- Holds the outer ring of a large ball bearing in the side of a robot's arm.
- Bearing: 240 x 300 x 28; its outer ring is about 10 wide radially, and its face is flush with the seat. Datum: that face and the bearing's axis.
- The arm: a round recess, 340 across and 33 deep, round the seat, with eight M6 threads on a 320 circle.
- A hub of 240 turns inside, through the bearing.
- The bearing has its own seals, which must stay free.
- Force along the axis: allow 2 kN.
- Dusty indoor air; the place is hidden once the robot is built. Yearly need: 200.

A flat ring does this job, so I cut it by laser from mild steel plate and leave the rest to the bearing's own seals.

The outside is 338, 1 clear of the recess all round. The inside is 286: it covers 7 of the outer ring's 10, so it grips that ring and stays off the seal. It also clears the turning hub by 23.

Two kilonewtons over eight screws is 250 N each, so strength does not set the thickness. I take 6.35 plate because the ring must lie flat and press evenly between screws that stand 122 apart. The holes are 6.6, for M6. No face needs machining, and zinc plating protects a part that nobody will see or repaint.

CAD program (OpenSCAD, mm):

```openscad
// Bearing retainer.

$fn = 360;

CRANK_BEARING = [240, 300, 28];
RETAINER_D = 338;
RETAINER_T = 6.35;
RETAINER_PCD = 320;
M6_CLEAR = 6.6;  // ISO 273

module ring() {
    linear_extrude(RETAINER_T)
        difference() {
            circle(d = RETAINER_D);
            circle(r = CRANK_BEARING[1] / 2 - 7);
            for (i = [0:7])
                rotate(i * 360 / 8)
                    translate([RETAINER_PCD / 2, 0])
                        circle(d = M6_CLEAR, $fn = 96);
        }
}

ring();
```
